Current for one drone motor, 42 A in hover and 120 A for 30 seconds, has to pass from a bolt-down fuse to a plug socket on an insulating base. From the fuse's M5 screw, which reaches 5.2 mm below its tab, the socket's 5 mm long M5 stud stands 21 mm away, and an M3 thread in the base lies between them at 10 mm; the next motor's set is 24 mm to the side. The place is dry but shakes, and 600 are needed a year.

One piece of copper can be conductor and nut at once. It is 6 mm thick, so both M5 threads go right through and neither the fuse's screw nor the socket's stud reaches the base. That avoids loose nuts under live parts.

The pad is 14 mm wide and 35 mm long, with 7 mm beyond each M5 centre. At a threaded hole (14 - 5) × 6 = 54 mm² of copper remains, so 120 A is 2.2 A/mm². The neighbouring set stays 10 mm away across the gap.

A 3.4 mm hole at 10 mm takes the screw that holds the pad to the base; there its head clears the fuse's tab by about 1.6 mm.

The outline is laser-cut, the holes are drilled and tapped in a jig, and 5 µm of tin keeps the contact faces from oxidising.

The part in OpenSCAD (millimetres):

```openscad
// Outlet pad.

$fn = 96;

CLEAR_3 = 3.4;  // ISO 273 clearance hole
BAR_W = 14;
BAR_T = 6;
PAD_BOLT = 10;
PAD_OUTLET = 21;

module holes(d, places) {
    for (p = places)
        translate(p) circle(d = d);
}

module rectangle_rounded(w, h, r) {
    offset(r = r) square([w - 2 * r, h - 2 * r], center = true);
}

module pad() {
    linear_extrude(height = BAR_T)
        difference() {
            translate([0, PAD_OUTLET / 2])
                rectangle_rounded(BAR_W, PAD_OUTLET + BAR_W, 2);
            holes(5, [[0, 0], [0, PAD_OUTLET]]);
            holes(CLEAR_3, [[0, PAD_BOLT]]);
        }
}

pad();
```
